This part is the roof and back of the raised electronics box at the rear of a tracked carrier. Datum: midway between the axles, on the ground, x forward.

The side walls are 380 apart outside and 364 inside. Behind x -626 they carry lashing eyes up to z 368. The box's front plate has its rear face at x -266 and its top at z 430. The floor's tail ends at x -560, z 239, and the gap from there to the rear face, at x -626, must be closed too.

An electronics plate, 236 long and 220 wide, is lowered in at x -422. The rear face takes a recessed panel of 154 x 96 centred at z 303, and a lamp at z 397 with two M5 screws 120 apart and a lead whose plug needs 11 mm. An M12 vent must sit out of the spray. A foam-sealed lid closes the top. Hosing is normal; we build 120 a year.

Roof, back and underside come from one 4 mm S355 sheet with three bends, so no seam runs across the box where they meet. The roof is level to x -485, then falls 6.5 degrees to the rear, and water runs off.

The roof lies on the walls at the full 380. Below z 380 the back is cut to 363.6, so it passes between the lashing eyes.

The opening is 332 wide and runs from x -298 to 70 mm down the slope. That leaves the electronics plate 6 mm in front and 14 behind. A land of 24 remains at each side for the foam. Four 8.75 mm holes take closed clinch nuts for the lid, so its screws open no path for water.

The vent's 12.5 mm hole is in the underside, behind the tail. The holes for the clinch nuts and the lamp's lead are drilled after bending.

The part in OpenSCAD (millimetres):

```openscad
// Box deck.

$fn = 96;
eps = 0.01;

SIDES = [1, -1];  // left, right
WALL_T = 8;
FLOOR_T = 5;
DECK_T = 4;
BULKHEAD_T = 6;
HULL_Y = 190;
HULL_IN = HULL_Y - WALL_T;
FACE_X = 626;  // front and rear faces
BOX_X = -260;  // front face of the raised box
BOX_IN = BOX_X - BULKHEAD_T;
TAIL_X = -560;
TAIL_Z = 239;
FIT = 0.2;  // play of plates that stand between two walls
LID_T = 3;
GASKET_GAP = 4;
BOX_LID_Z = 437;
BOX_Z = BOX_LID_Z - LID_T - GASKET_GAP;
BOX_CREASE = -485;
BOX_SLOPE = 6.5;
BOX_SCREWS = [for (s = SIDES) [-284, s * 140]];
BOX_SLOPE_SCREWS = [for (s = SIDES) [88, s * 140]];
BOX_OPENING = [-298, 70, 166, 12];  // from x, to the distance down the slope, half width, corner radius
CLINCH_HOLE = 8.75;
HOOD_RISE = 15;
LAMP_SCREW_Y = 60;
LAMP_SCREW_DROP = 32;
LAMP_HOLE = 11;
RECESS_W = 154;
RECESS_H = 96;
RECESS_Z = 303;
VENT_AT = [-590, -125, TAIL_Z];  // under the rear overhang
VENT_D = 12;

BOX_EDGE_Z = BOX_Z - (FACE_X + BOX_CREASE) * tan(BOX_SLOPE);
HOOD_Z = BOX_EDGE_Z + HOOD_RISE;

// The space under the deck's outer surface, inset by the outside bend radius.
module bend_core(beyond = 20) {
    offset(delta = -2 * DECK_T)
        polygon([
            [BOX_IN + beyond, TAIL_Z],
            [-FACE_X, TAIL_Z],
            [-FACE_X, BOX_EDGE_Z],
            [BOX_CREASE, BOX_Z],
            [BOX_IN + beyond, BOX_Z]
        ]);
}

// The section of the bent sheet, with the inside radius DECK_T.
module sheet_section() {
    difference() {
        offset(r = 2 * DECK_T) bend_core();
        offset(r = DECK_T) bend_core();
        // open below the deck and in front of it
        translate([TAIL_X + FLOOR_T, TAIL_Z - 1]) square([400, 100]);
        translate([BOX_IN, TAIL_Z - 1]) square([100, 300]);
    }
}

// The sloping part of the deck: x runs down the slope from the crease.
module on_slope() {
    translate([BOX_CREASE, 0, BOX_Z])
        rotate([0, 0, 180])
            rotate([0, BOX_SLOPE, 0])
                children();
}

// One part of the creased opening: x runs away from the crease, and it is drawn on beyond the crease.
module opening(reach, beyond = 10) {
    half = BOX_OPENING[2];
    radius = BOX_OPENING[3];
    hull() {
        translate([-beyond, -half]) square([beyond, 2 * half]);
        for (s = SIDES)
            translate([reach - radius, s * (half - radius)]) circle(radius);
    }
}

module clinch_holes(places) {
    for (p = places)
        translate(p) circle(d = CLINCH_HOLE);
}

module deck_cut() {
    translate([0, 0, -10]) linear_extrude(10 + eps) children();
}

// Cuts into the rear face: x of the section runs along y, and y along z.
module face_cut(depth) {
    translate([-FACE_X - eps, 0, 0])
        rotate([90, 0, 90])
            linear_extrude(depth + 2 * eps)
                children();
}

module lamp_holes() {
    translate([0, HOOD_Z - LAMP_SCREW_DROP]) {
        circle(d = LAMP_HOLE);
        for (s = SIDES)
            translate([s * LAMP_SCREW_Y, 0]) circle(2.75);
    }
}

difference() {
    rotate([90, 0, 0])
        linear_extrude(2 * HULL_Y, center = true)
            sheet_section();

    translate([0, 0, BOX_Z])
        deck_cut() {
            translate([BOX_CREASE, 0]) opening(BOX_OPENING[0] - BOX_CREASE);
            clinch_holes(BOX_SCREWS);
        }

    on_slope()
        deck_cut() {
            opening(BOX_OPENING[1]);
            clinch_holes(BOX_SLOPE_SCREWS);
        }

    // the face passes between the eyes
    face_cut(80)
        for (s = SIDES)
            translate([s * (HULL_IN - FIT + 10), 380 - 200 / 2])
                square([20, 200], center = true);

    face_cut(DECK_T) {
        translate([0, RECESS_Z])
            offset(r = 6)
                square([RECESS_W - 2 * 6, RECESS_H - 2 * 6], center = true);
        lamp_holes();
    }

    translate(VENT_AT - [0, 0, eps])
        cylinder(r = VENT_D / 2 + 0.25, h = DECK_T + 2 * eps);
}
```
